A toy robot is switched on by a finger knob on its back, which works a small slide switch inside. Design the knob piece; 100,000 are needed a year.

Datum: z = 0 is the switch's front face, with z toward the finger. x is the travel and y runs across it.
- The switch's lever is 3 × 3 mm, reaches z = 5 and travels 4 mm, from x = −2 to +2.
- The housing wall lies between z = 7.1 and 8.8. Its window is 11.6 × 6.2 mm inside and widens to 15 × 8 mm outside.
- The wall's inside is flat to 9 mm from a centre at y = +3.7. Beyond that it curves down toward the switch at a 6.7 mm radius.
- The piece must not fall out, must cover the window at both ends of travel and must give a finger grip.
- Indoor use.

The piece has to stay behind the window and still be reached through it, so it is a plate with a knob on top and a socket below, moulded in ABS in one shot.

The plate is 16 × 7.6 mm. At either end of travel it still passes the window's inner edge by 0.2 mm, and by 0.7 mm above and below. Its top lies at z = 6.1, 1 mm under the flat of the wall. The wall curves down toward the plate's corners, and this depth, with 1 mm corner radii, leaves them about 0.24 mm at the ends of travel.

The knob is 5.2 × 5.7 mm at its top, z = 9.1, just proud of the wall. Four half-round ribs across the travel stand 0.5 mm higher for grip.

The square socket is 3.2 mm at its floor and widens toward its mouth, so it leaves the core and guides itself onto the lever. It runs up into the knob, which saves a thick lump.

CAD program (FreeCAD, mm):

```python
"""Slider. Its plate hides the window and keeps it in; its square socket takes the switch's lever."""

import math
import FreeCAD as App
import Part
from FreeCAD import Vector

WALL = 1.7
DRAFT = 0.6
PLAY = 0.2
BULGE_Y = 26.8
SWITCH_Y = 18
LEVER = 3
SLIDER_PLATE = BULGE_Y - WALL - 1 - SWITCH_Y  # its corners clear the curved wall at both ends of the travel
SLIDER_KNOB, SLIDER_SOCKET = SLIDER_PLATE + 3, SLIDER_PLATE + 1


def slope(degrees):
    return math.tan(math.radians(degrees))


def drafted(outline, start, end, grow=0, draft=DRAFT):
    """A prism over outline(grow, z) from z = start to z = end, wider by the draft toward the end."""
    return Part.makeLoft([outline(grow, start), outline(grow + abs(end - start) * slope(draft), end)], True, True)


def oblong(u0, u1, v0, v1):
    return lambda g, z: Part.makePolygon([
        Vector(u0 - g, v0 - g, z),
        Vector(u1 + g, v0 - g, z),
        Vector(u1 + g, v1 + g, z),
        Vector(u0 - g, v1 + g, z),
        Vector(u0 - g, v0 - g, z),
    ])


plate = SLIDER_PLATE
slider = Part.makeBox(16, 7.6, 1.1, Vector(-8, -3.8, plate - 1.1))
slider = slider.makeFillet(1, [e for e in slider.Edges if e.BoundBox.ZLength > 1])
slider = slider.fuse(drafted(oblong(-2.8, 2.8, -2.8, 2.8), 0.3, plate - 1))
slider = slider.fuse(drafted(oblong(-2.6, 2.6, -2.85, 2.85), SLIDER_KNOB, plate))
ribs = [
    Part.makeCylinder(0.5, 5.7, Vector((i - 1.5) * 1.35, -2.85, SLIDER_KNOB), Vector(0, 1, 0))
    for i in range(4)
]
slider = slider.multiFuse(ribs).removeSplitter()
slider = slider.cut(drafted(oblong(-LEVER / 2, LEVER / 2, -LEVER / 2, LEVER / 2), SLIDER_SOCKET, 0.3, PLAY / 2))

result = slider
Part.show(result)
```
